- Hand crank for the hoist of a 1:87 steam shovel. It is pushed on to wind and pulled off for display.
- Datum: the start of the square on the winch shaft; distances run outward along the shaft.
- The square is 2.1 mm across flats and 4 mm long. Behind it the shaft is round, 3.0 mm.
- The shaft comes out through a doorway whose edges are 6.5 mm to one side of the axis and 2.9 mm to the other. The door's jamb stands out to 4.5 mm.
- The house floor is 8.5 mm below the axis.
- Winding takes 19 turns for a full lift, and at most 1.05 N mm, where a clutch slips. Fingers push with up to 1 N in any direction.
- The kit is moulded by a small plastics firm and sold at 5,000 a year.

The arm has to turn outside the door jamb, while the drive sits inside the doorway. A pipe 5 mm long bridges the two and puts the arm's inner face 0.5 mm beyond the jamb. The pipe is 4.8 mm in diameter, which clears the nearer doorway edge by 0.5 mm.

Its socket is 2.3 mm square at the mouth and narrows slightly inward, so it slides on with 0.1 to 0.2 mm of play and needs no catch. At the socket's corners the wall is still about 0.7 mm.

With a 5 mm throw, the clutch slips at 0.21 N on the handle. The arm's end turns at a radius of 6.4 mm and stays above floor level. The handle is 2 mm thick and 4 mm long; 1 N at its tip gives about 5 MPa at the root.

It is polystyrene, parted round the arm, with pipe, socket and handle all tapered along the draw.

The model, in CadQuery:

```python
"""Crank."""

from math import sqrt
import cadquery as cq

WALL = 0.8
DRAFT = 1.0
PLAY = 0.2
SQUARE = 2.1
CRANK_PIPE = (4.8, 5)
CRANK_R = 5
CRANK_T = 1.4
HANDLE = (2, 4)

(pipe, reach), (handle, length) = CRANK_PIPE, HANDLE

arm = (
    cq.Workplane("ZX", origin=(0, reach, 0))
    .center(-CRANK_R / 2, 0)
    .slot2D(CRANK_R + handle + WALL, handle + WALL)
    .extrude(CRANK_T)
)
hub = cq.Workplane("ZX", origin=(0, reach, 0)).circle(pipe / 2).extrude(CRANK_T)
sleeve = cq.Workplane("XZ", origin=(0, reach, 0)).circle(pipe / 2).extrude(reach, taper=DRAFT / 2)
grip = (
    cq.Workplane("ZX", origin=(0, reach + CRANK_T, -CRANK_R))
    .circle(handle / 2)
    .extrude(length, taper=DRAFT)
)

# the square socket runs 1 mm past the arm, for a clean cut
socket = (
    cq.Workplane("ZX")
    .polygon(4, (SQUARE + PLAY) * sqrt(2))
    .extrude(reach + CRANK_T + 1, taper=DRAFT / 2)
)

result = hub.union(arm).union(sleeve).union(grip).cut(socket)
```
